Please close the open side of the claw housing. It must keep out rain and hose water, and come off for service with the roll motor left in place.

Take the wrist axis as origin, x toward the jaws. The housing's rim is a half circle of 37 mm radius round the origin, then runs straight at ±37 to x = 122, where a bulkhead begins. M3 threads, 9 mm deep, lie at (−32, 0), (30, ±32) and (100, ±32).

The motor lies along x outside the rim, over the centre line. Its body is up to 32 mm across, starts at x = 34, and its near side is only 5 mm from the rim. A 4 mm lead has to get from inside the housing to the motor's rear end; our push-in cable seals take a 12 mm hole.

No load beyond knocks. One per robot, 100 robots a year.

Five millimetres between rim and motor settle the thickness. A flat 3 mm plate leaves 2 mm, so once its screws, the lead and its seal are out the cover lifts 1 mm off its sealant and slides out past the motor. A cover with a flange or a raised rib could not.

It is laser-cut from 6061-T6 to the rim's own outline, which leaves no step to catch on. Only its square end stops short, at x = 121.7. At the rim's full 122 it would stand hard against the bulkhead that carries the motor; the 0.3 mm gap leaves room for the cut's tolerance and for paint. The five M3 screws are countersunk. Their heads sink about 1.7 mm, so 3 mm of plate still leaves metal under them.

The lead's 12 mm hole is at x = 18 on the centre line. There the seal sits just behind the motor's rear end and clear of its body, and the lead has only a short way to go outside.

CAD program (CadQuery, mm):

```python
"""Claw cover.

y runs along the wrist axis from the middle of the arm, and the housing's rim lies at y = 85; z is the direction across the centre line.
"""

import cadquery as cq

CLEARANCE = {2.5: 2.9, 3: 3.4, 4: 4.5, 5: 5.5, 6: 6.6, 8: 9, 10: 11}


def both(*points):
    """The points and their mirror images across the first axis."""
    return [(u, s * v) for u, v in points for s in (-1, 1)]


COVER_T = 3
CLAW_OUT = 85
CLAW_R = 37
CLAW_END = 122
END_GAP = 0.3  # from the cover's square end to the bulkhead, for the cut's tolerance and paint
CLAW_COVER_SCREWS = [(-32, 0), *both((30, 32), (100, 32))]


def claw_outline(plane, end=CLAW_END):
    return (
        plane.moveTo(0, -CLAW_R)
        .lineTo(end, -CLAW_R)
        .lineTo(end, CLAW_R)
        .lineTo(0, CLAW_R)
        .threePointArc((-CLAW_R, 0), (0, -CLAW_R))
        .close()
    )


outer_face = cq.Plane(origin=(0, CLAW_OUT + COVER_T, 0), xDir=(1, 0, 0), normal=(0, 1, 0))

cover = (
    claw_outline(cq.Workplane("XZ", origin=(0, CLAW_OUT + COVER_T, 0)), CLAW_END - END_GAP)
    .extrude(COVER_T)
    .translate((0, COVER_T, 0))
    .copyWorkplane(cq.Workplane(outer_face))
    .pushPoints(CLAW_COVER_SCREWS)
    .cskHole(CLEARANCE[3], 2.24 * 3, 90)
    .pushPoints([(18, 0)])
    .hole(12)
) if False else (
    claw_outline(cq.Workplane("XZ", origin=(0, CLAW_OUT, 0)), CLAW_END - END_GAP)
    .extrude(-COVER_T)
    .copyWorkplane(cq.Workplane(outer_face))
    .pushPoints(CLAW_COVER_SCREWS)
    .cskHole(CLEARANCE[3], 2.24 * 3, 90)
    .pushPoints([(18, 0)])
    .hole(12)
)

result = cover
```
